Workbench legs must not swing at their upper joint when somebody leans on the bench from the side. Each leg needs a stiffener on its left and on its right.

- Leg: square steel tube, 60 mm, 2 mm wall, about 780 mm long.
- On its upper end is welded a steel plate, 186 × 76 × 5 mm, centred; it reaches 63 mm past the leg on each side.
- Wood screws go up through the plate 46 mm from the leg's side face, 24 mm before and behind the middle plane. A screwdriver must reach them.
- Load: 300 N sideways on the bench, shared by four legs: 75 N × 0.785 m = 59 Nm at each joint.
- Knees and hands come near.
- Everything is coated after joining.
- 80 pieces a year.

Strength isn't the problem here; the plate's bending is. The 59 Nm pulls on screws 152 mm apart with 388 N. A bare 5 mm plate, bending over the 46 mm from leg to screws, gives 0.08 mm, and over a 785 mm leg that lets the foot swing about 0.8 mm. A rib on edge under the plate removes most of it.

So the part is a flat web of 3 mm mild steel, laser cut and welded to leg and plate in the middle plane. That leaves 22.5 mm to each screw's axis for the driver.

It runs the plate's full 63 mm and 76 mm down the leg, with a 45° edge between. The edge ends in a 15 mm upright at the plate's rim and a 2 mm blunt foot at the leg, because a sharp point would burn away in welding.

The inner corner is cut off at 45°, 6 mm along each side. A square one would strike the weld between leg and plate, a bead of about 3 mm, and hold the web about 1.5 mm off both. With the cut, the web lies against 57 mm of the plate and 70 mm of the leg.

The laser leaves sharp edges where knees and hands come near, so the sloping edge and the upright are broken by 0.5 mm on both faces before welding.

The model, in FreeCAD:

```python
"""Gusset, drawn lying flat: from the corner between leg and plate, X runs out along the plate, Y up the leg and Z through the thickness."""

import FreeCAD as App
import Part
from FreeCAD import Vector

GUSSET_W = 63
GUSSET_H = 76
GUSSET_T = 3
GUSSET_SNIP = 6  # clears the weld between leg and plate
GUSSET_BREAK = 0.5  # on the free edges, which knees and hands meet


def prism(corners, bottom, height):
    """A solid standing on the outline through corners (x, y)."""
    points = [Vector(x, y, bottom) for x, y in corners]
    outline = Part.makePolygon(points + points[:1])
    return Part.Face(outline).extrude(Vector(0, 0, height))


gusset = prism([(0, -GUSSET_SNIP), (0, -GUSSET_H), (2, -GUSSET_H), (GUSSET_W, GUSSET_W - 2 - GUSSET_H), (GUSSET_W, 0), (GUSSET_SNIP, 0)], -GUSSET_T / 2, GUSSET_T)

# the sloping edge and the upright
free = [
    e for e in gusset.Edges
    if abs(e.CenterOfMass.z) > GUSSET_T / 4
    and e.CenterOfMass.x > GUSSET_W / 2
    and e.CenterOfMass.y < -1
]
gusset = gusset.makeChamfer(GUSSET_BREAK, free)

result = gusset
Part.show(result)
```
